Twelve air hoses on their way to a robot's tool need a fixed point beside the last gear unit of the wrist. Their clamp has an M8 stud and must stand 190 mm from the tool axis, square to the front face of the unit's flange. That flange is 180 mm across, with a 150 mm body projecting through its middle and twelve M6 case screws on a 165 mm circle, at 15°, 45° and so on from the clamp's direction. The hoses tug at the clamp with up to 50 N as the wrist swings, in a hot and dusty place, and the side opposite the clamp is taken by another bracket. Build 400 a year.

The gear unit already has screws where the bracket needs them, so it borrows four, at ±15° and ±45°, and no new holes are made in the casting. These four only have to be 5 mm longer, for the 4 mm plate.

A flat plate reaches the clamp without a bend. It is a triangle with rounded corners: wide at the screws, narrow at the clamp. A 151 mm cut-out fits round the gear unit's body with 0.5 mm of play a side, and leaves the far side free for the other bracket.

The clamp stands 110 mm beyond the nearer screws. There 50 N bends about 116 mm of net width with 5.5 N m, and 5,500/(116×4²/6) = 18 MPa. S355 in 4 mm is ample. The piece is laser cut and powder coated, but both faces are masked and stay bare within 90 mm of the tool axis. The four screws also hold the gear unit, and powder under their heads or on the flange would creep and let them slacken.

The part in CadQuery (millimetres):

```python
"""Hose bracket."""

import math
import cadquery as cq

CLEAR = {3: 3.4, 4: 4.5, 5: 5.5, 6: 6.6, 8: 9, 10: 11, 12: 13.5, 16: 17.5, 20: 22, 24: 25}
HAND = {"body": 150, "case_ring": (165, 12, 6)}


def polar(r, angle):
    return r * math.cos(math.radians(angle)), r * math.sin(math.radians(angle))


STRAP_T = 4
HOSE_BRACKET_ANGLES, WRIST_CLAMP = (-45, -15, 15, 45), 190
EAR_X, EAR_Y, EAR_R = 60, 60, 12
CLAMP_R = 16


def make_hose_bracket():
    # direction from each circle's centre to its tangent point on the lower sloping side
    run = WRIST_CLAMP - EAR_X
    lean = math.degrees(math.atan2(EAR_Y, run) - math.acos((EAR_R - CLAMP_R) / math.hypot(run, EAR_Y)))
    ear_u, ear_v = polar(EAR_R, lean)
    mid_u, mid_v = polar(EAR_R, (lean - 180) / 2)
    clamp_u, clamp_v = polar(CLAMP_R, lean)

    return (
        cq.Workplane("XY")
        .moveTo(EAR_X - EAR_R, -EAR_Y)
        .threePointArc((EAR_X + mid_u, -EAR_Y + mid_v), (EAR_X + ear_u, -EAR_Y + ear_v))
        .lineTo(WRIST_CLAMP + clamp_u, clamp_v)
        .threePointArc((WRIST_CLAMP + CLAMP_R, 0), (WRIST_CLAMP + clamp_u, -clamp_v))
        .lineTo(EAR_X + ear_u, EAR_Y - ear_v)
        .threePointArc((EAR_X + mid_u, EAR_Y - mid_v), (EAR_X - EAR_R, EAR_Y))
        .close()
        .extrude(STRAP_T)
        .faces(">Z")
        .workplane(origin=(0, 0, STRAP_T))
        .pushPoints([(0, 0)])
        .hole(HAND["body"] + 1)
        .pushPoints([polar(HAND["case_ring"][0] / 2, a) for a in HOSE_BRACKET_ANGLES])
        .hole(CLEAR[6])
        .pushPoints([(WRIST_CLAMP, 0)])
        .hole(CLEAR[8])
    )


result = make_hose_bracket()
```
